This piece carries a rotary switch in its panel and is the bearing for its 6.32 mm shaft. Lengths count from the front face of the switch's frame, forward towards the knob.

- **Panel:** 1.5 to 2.5 mm thick with a 9.8 mm hole, clamped by a 3/8-32 nut 2.4 mm thick over a 0.8 mm washer. Seal the hole with a 9 × 1.8 mm O-ring.
- **Frame:** two plates, 0.8 and 1.2 mm thick, with 9.1 mm holes. The rear plate's hole has six 1.2 mm round notches centred at 4.4 mm radius. Both plates must be held for good, and this piece must not turn in them.
- **Screw heads:** they stand 1.9 mm in front of the frame at 13.1 mm radius and must clear the panel.
- **Locating lug:** the front plate's lug enters a second hole in the panel, at 13.5 mm radius. Its shoulder stands 2.6 mm in front of the frame and must clear the panel too.
- **Behind the frame:** a plate turns with the shaft, 0.6 mm from the frame's back face.
- **Shaft:** a retaining ring, 7.9 mm outside, pushes on the front end with up to 28 N.

Yearly need: 20,000.

Holding two plates for good without more pieces suggests a tail that is peened over them. That needs soft steel, so the bushing is C10C: headed, thread rolled, drilled and reamed, and zinc plated.

The tail spreads to 10.4 mm over the 9.1 mm holes and swells into the six notches, which lock it against turning. Its head is 0.4 mm high, 0.2 mm short of the turning plate.

A 14.4 mm flange puts the panel 2.9 mm in front of the frame, 1.0 mm clear of the screw heads and 0.3 mm clear of the lug's shoulder. The O-ring lies in the flange, in a seat 1.4 mm deep. The panel squeezes it by 0.4 mm, or 22 %, before the flange's rim seats.

The threaded nose is 6.35 mm long, against the 5.7 mm that the thickest panel, washer and nut need. The thread stops 0.8 mm, one pitch, before the flange, where the washer or panel always covers it. The 6.38 mm bore gives the shaft 0.06 mm of play along 11.4 mm.

The model, in FreeCAD:

```python
"""Bushing, as peened. z runs from the frame's front face to the rear, so the nose lies at negative z."""

import math

import FreeCAD as App
import Part
from FreeCAD import Vector

LUG_PLATE_T = 0.8
INDEX_T = 1.2
THREAD_D = 9.525
THREAD_L = 6.35
STEM_D, BORE_D = 9.0, 6.38
FLANGE_D, FLANGE_H, NECK_D, NECK_H = 14.4, 2.9, 12.5, 0.4
RECESS_D = 13.4
RECESS_H = 1.4
PEEN_D, PEEN_H = 10.4, 0.4
SPLINES, SPLINE_R, SPLINE_D, LEAD_IN = 6, 4.4, 1.2, 0.2
CHAMFER = 0.5
STEP = 30
PLATES_T = LUG_PLATE_T + INDEX_T
NOSE_Z, THREAD_END = -FLANGE_H - THREAD_L, -FLANGE_H - 0.8


def splines():
    """Notches round the rear plate's hole: the bushing's tail swells into them, and cannot turn."""
    notches = []
    for i in range(SPLINES):
        angle = math.radians(STEP / 2 + i * 360 / SPLINES)
        centre = Vector(SPLINE_R * math.cos(angle), SPLINE_R * math.sin(angle), LUG_PLATE_T)
        notches.append(Part.makeCylinder(SPLINE_D / 2, INDEX_T, centre))
    return notches


def bushing_flange(peened):
    """The bushing's outside in (r, z), from the floor of the O-ring's seat to the tail."""
    stem, floor = STEM_D / 2, RECESS_H - FLANGE_H
    flange = [(stem, floor), (RECESS_D / 2, floor), (RECESS_D / 2, -FLANGE_H), (FLANGE_D / 2, -FLANGE_H),
              (FLANGE_D / 2, -NECK_H), (NECK_D / 2, -NECK_H), (NECK_D / 2, 0), (stem, 0)]
    if peened:
        return flange + [(stem, PLATES_T), (PEEN_D / 2, PLATES_T), (PEEN_D / 2, PLATES_T + PEEN_H)]
    return flange + [(stem, PLATES_T + PEEN_H * (PEEN_D**2 - BORE_D**2) / (STEM_D**2 - BORE_D**2))]


peened = True

crest, flange = THREAD_D / 2, bushing_flange(peened)
tail_z = flange[-1][1]
if peened:  # the peening tool's pilot leaves a lead-in for the shaft
    mouth = [(BORE_D / 2 + LEAD_IN, tail_z), (BORE_D / 2, tail_z - LEAD_IN)]
else:
    mouth = [(BORE_D / 2, tail_z)]

profile = [(BORE_D / 2, NOSE_Z), (crest - CHAMFER, NOSE_Z), (crest, NOSE_Z + CHAMFER), (crest, THREAD_END),
           (STEM_D / 2, THREAD_END + 0.1), *flange, *mouth]
outline = Part.makePolygon([Vector(r, 0, z) for r, z in profile + profile[:1]])
bushing = Part.Face(outline).revolve(Vector(0, 0, 0), Vector(0, 0, 1), 360)
if peened:
    bushing = bushing.fuse(splines()).removeSplitter()

result = bushing
Part.show(result)
```
